The oven door's bar handle ends in two cast feet that are screwed to a 1 mm steel skin. Behind each foot we want something that keeps the skin from dishing.

Datum is the end of the bar, seen on the skin's inner face; outward means toward the door's side. Two M6 screws with 12 mm heads come from inside, 26 mm outward, 20 mm above and 20 mm below the bar's axis. They reach 9 mm into the foot with 3 mm of sheet in all under the head.

A window recess starts 35 mm below the axis and the door's top bend 61 mm above it. A hinge arm runs 62 mm outward, 7 mm behind the skin. Inward there is room.

Each foot takes half the 50 N opening pull, and 75 N when the door is carried by its bar. The door's inside is warm and dry. 6,000 a year.

Two screw heads alone would pull on small spots of a 1 mm skin. A flat plate behind it spreads the pull over 130 x 90 mm. It is 2 mm galvanised steel, which with the skin makes up the 3 mm that the screws are meant for. It is hidden in the door, so zinc is finish enough.

The plate reaches 55 mm outward, short of the hinge arm, and 75 mm inward, where there is room and where the bar pulls. It ends 33 mm below the bar's axis and 57 mm above it, clear of the window recess and of the top bend.

Two 6.6 mm holes take the M6 screws. The corners are rounded to 5 mm. It has no bends, so the laser finishes it in one step, and the same plate serves both ends of the bar when turned over.

CAD program (CadQuery, mm):

```python
"""Handle plate. Backs the skin behind a handle end."""

import cadquery as cq

M6_CLEAR = 6.6
END_SCREWS = [(26, -20), (26, 20)]
BACKING_T, BACKING_X, BACKING_Z = 2, (-75, 55), (-33, 57)  # from the end of the bar

plate = (
    cq.Workplane("XY", origin=(0, 0, -BACKING_T / 2))
    .moveTo(sum(BACKING_X) / 2, sum(BACKING_Z) / 2)
    .rect(BACKING_X[1] - BACKING_X[0], BACKING_Z[1] - BACKING_Z[0])
    .extrude(BACKING_T)
    .edges("|Z")
    .fillet(5)
    .faces(">Z")
    .workplane(origin=(0, 0, 0))
    .pushPoints(END_SCREWS)
    .hole(M6_CLEAR)
)

result = plate
```
